This part fixes a greenhouse side post to a concrete floor, on which it is shimmed level. Sizes are from the post's centre; "out" is away from the house.

- Post: steel tube, 42.4 mm outside, 36 mm bore, standing upright on the part and permanently joined to it. The open tube must drain.
- Load: 830 N·m at the post's foot, across the house, either way. Keep 1.5 against yield.
- Anchors: M12, up to 6 kN of pull each, tightened from inside the house.
- A board's inner face stands 21.2 mm out, with its underside 16 mm above the floor. Sealing tape lies on the floor from 34 mm out.
- Reach into the house: 150 mm at most.
- Always damp.
- 6,600 a year.

The boards and tape leave almost no room outside, so the plate reaches inward: 30 mm out from the post's centre and 120 mm in, by 150 mm wide. Its outer edge clears the tape by 4 mm.

Thickness comes from the post tipping inward. The inner edge then bears 830 N·m over 115 mm, the distance to the outer anchors, or 7.2 kN. That acts 99 mm from the post's face and gives 713 N·m on 150 x 12²/6 = 3,600 mm³, so 198 MPa. S355 allows 237. A 10 mm plate would see 285.

Four 14 mm holes take the M12 anchors, 53 mm to each side of the post, where a spanner passes the tube. A 12 mm hole under the bore drains it into the gap that the shims leave; thin ones go under the plate's edges even on a level floor, clear of the hole. The plate is laser-cut, welded to the post and galvanised with it, so that zinc covers the weld.

The model, in FreeCAD:

```python
"""Base plate."""

import FreeCAD as App
import Part
from FreeCAD import Vector

BASE_W, BASE_T, BASE_LAND, ANCHOR_HOLE, DRAIN_HOLE = 150, 12, 30, 14, 12
BASE_ANCHORS = [(-x, y) for x in (5, 98) for y in (-53, 53)]
y = 0
anchors = BASE_ANCHORS
length = BASE_W

plate = Part.makeBox(length, BASE_W, BASE_T, Vector(BASE_LAND - length, y - BASE_W / 2, 0))
corners = [e for e in plate.Edges if e.BoundBox.ZLength > BASE_T / 2]
plate = plate.makeFillet(BASE_T, corners)

holes = [Part.makeCylinder(ANCHOR_HOLE / 2, BASE_T + 2, Vector(ax, ay, -1)) for ax, ay in anchors]
holes.append(Part.makeCylinder(DRAIN_HOLE / 2, BASE_T + 2, Vector(0, 0, -1)))
plate = plate.cut(holes)

result = plate
Part.show(result)
```
